A motor-driven burette on a one-litre bottle works beside its touch terminal, and this part keeps the two together when they are slid about the bench; 2,000 are needed a year. From the bottle's axis at bench level, x to the right and y to the back, it locates an elastic ring 165 mm across, which has a groove 27 mm deep in its underside from 76.2 to 80 mm radius and a passage 3 mm high through its outer wall where x is over 0 and y over 23 mm, and it carries the terminal, 108 x 136 mm and about 0.25 kg, on 8 mm feet at x = 180.5 and 242.5, y = -84 and 10 mm. The bottle, and a flask 85 mm across centred 136 mm in front of the axis and 27 mm to its left, stand on the bare bench, where the whole set has 400 x 300 mm and may catch drips of ethanol, dilute acid and alkali.

Bottle and flask need the bare bench, so the plate is only a rim round the bottle, an arm behind it and a tray. It is moulded in PP, which bears the drips. At 3 mm it just fills the ring's passage.

The rim's inside has a radius of 75.6 mm, 0.6 mm less than the ring's inner wall, so it squeezes that wall and holds the ring. Over the top 2 mm it opens to 76.4 mm, which lets the ring start freely.

The arm is 44 mm wide and would be limp as a flat strip: 44 x 3³ / 12 = 99 mm⁴. A rib along the back edge, 14 mm above the plate, raises that to about 2,400 mm⁴. It does little against twisting, so the loaded stand should be slid, not lifted. The rib starts at x = 35 mm, which clears the ring by 0.4 mm: from x = 31 mm its foot would stand up to 1.2 mm above the passage, in the ring's outer wall.

The tray, 109 x 184 mm, takes all four feet. A name panel is sunk 0.5 mm into the arm.

The part in FreeCAD (millimetres):

```python
"""Base plate."""

import math

import FreeCAD as App
import Part
from FreeCAD import Vector

GROOVE_IN = 76.2
PLATE_T, RIM_T, RIM_H, RIM_GRIP = 3, 2.8, 9, 0.6
ARM_FRONT = 36
PLATE_BACK = 80
TRAY_LEFT, TRAY_RIGHT, TRAY_FRONT = 158, 267, -104
FENCE = [(35, 1), (262, 1), (261, 8, 4), (165, 17.5, 60), (35, 17.5, 2)]  # the rib along the back, clear of the ring

XY = App.Rotation()
XZ = App.Rotation(Vector(1, 0, 0), 90)
YZ = App.Rotation(Vector(1, 1, 1), 120)


def outline(points, plane=XY):
    """A polygon; a third number rounds that corner."""
    corners = [Vector(p[0], p[1], 0) for p in points]
    edges, ends = [], []
    for i, corner in enumerate(corners):
        if len(points[i]) < 3:
            ends.append((corner, corner))
            continue
        radius = points[i][2]
        before = (corners[i - 1] - corner).normalize()
        after = (corners[(i + 1) % len(corners)] - corner).normalize()
        half = before.getAngle(after) / 2
        length = radius / math.tan(half)
        start, end = corner + before * length, corner + after * length
        middle = corner + (before + after).normalize() * (radius / math.sin(half) - radius)
        edges.append(Part.Arc(start, middle, end).toShape())
        ends.append((start, end))
    for i in range(len(ends)):
        edges.append(Part.LineSegment(ends[i - 1][1], ends[i][0]).toShape())
    face = Part.Face(Part.Wire(Part.sortEdges(edges)[0]))
    face.Placement = App.Placement(Vector(0, 0, 0), plane)
    return face


def revolved(profile):
    """A profile of (radius, height) turned about z."""
    return outline(profile, XZ).revolve(Vector(0, 0, 0), Vector(0, 0, 1), 360)


grip = GROOVE_IN - RIM_GRIP
plate = outline([(8, 24), (78, 24), (74.5, ARM_FRONT, 7), (TRAY_LEFT, ARM_FRONT, 8), (TRAY_LEFT, TRAY_FRONT, 5), (TRAY_RIGHT, TRAY_FRONT, 5),
                 (TRAY_RIGHT, PLATE_BACK, 8), (8, PLATE_BACK)]).extrude(Vector(0, 0, PLATE_T))
plate = plate.cut(Part.makeCylinder(grip + 1, PLATE_T))
rim = revolved([(grip, 0), (grip + RIM_T, 0), (grip + RIM_T - 0.2, RIM_H), (grip + 0.8, RIM_H), (grip + 0.1, RIM_H - 2)])

back = PLATE_BACK - 0.5
fence = outline(FENCE, XZ).extrude(Vector(0, 100, 0))
fence = fence.common(
    outline([(back - 5, 0), (back, 0), (back - 0.3, 17, 1), (back - 2.4, 17, 1), (back - 2.8, PLATE_T + 1.5, 3), (back - 5, PLATE_T - 0.5)], YZ)
    .extrude(Vector(300, 0, 0)))
plate = plate.fuse([rim, fence]).removeSplitter()

# name panel
panel = outline([(-33, -11, 1.5), (33, -11, 1.5), (33, 11, 1.5), (-33, 11, 1.5)]).extrude(Vector(0, 0, 0.5))
plate = plate.cut(panel.translated(Vector(120, 56, PLATE_T - 0.5)))

result = plate
Part.show(result)
```
